In the slip clutch of a small gearbox, this part presses a friction disc against a gear. It must turn with the shaft and still slide along it as the disc wears. The disc is 48 mm outside and 16.2 mm inside, with a 1.8 mm O-ring round its rim that needs covering. The shaft's seat is 15.9 mm across and ends 3.6 mm beyond the disc's face; two opposite slots in it are 5 mm wide, with floors 6.2 mm from the axis. From the other side a spacer with a 22 mm face pushes with up to 2780 N, and must never land on the seat. The clutch slips at 25 N m, half of it through this part. Grease surrounds it. Yearly need: 600.

A flat disc with two tongues in its bore does the whole job, so it is laser-cut from sheet, and both faces are ground flat to spread the pressure evenly over the lining.

- **Diameter:** 54 mm, to cover the O-ring, which reaches 51.6 mm.
- **Thickness:** 4.6 mm. It stands 1 mm beyond the end of the shaft's seat, so the spacer keeps pressing on the plate as the lining wears.
- **Bore:** 16.3 mm, free to slide.
- **Tongues:** 4.7 mm wide in 5 mm slots, ending 0.2 mm short of their floors.

Each tongue carries 12.5 N m / (2 × 7.0 mm) = 890 N on about 1.2 × 3.6 mm of flank, as the round seat is lower at the slot's edges than in its middle. That is 210 MPa, which C45 bears without hardening, as it yields only above 300 MPa.

The part in FreeCAD (millimetres):

```python
"""Pressure plate."""

import FreeCAD as App
import Part
from FreeCAD import Vector

CLUTCH_D = 54
CLUTCH_SEAT = 16
PRESSER_T = 4.6
TAB = (5, 6.2)

t = PRESSER_T

disc = Part.makeCylinder(CLUTCH_D / 2, t)
seat = Part.makeCylinder(CLUTCH_SEAT / 2 + 0.15, t)

tab_width = TAB[0] - 0.3
tab = Part.makeBox(4, tab_width, t, Vector(TAB[1] + 0.2, -tab_width / 2, 0))
opposite_tab = tab.rotated(Vector(0, 0, 0), Vector(0, 0, 1), 180)

piece = disc.cut(seat).multiFuse([tab, opposite_tab]).removeSplitter()

result = piece
Part.show(result)
```
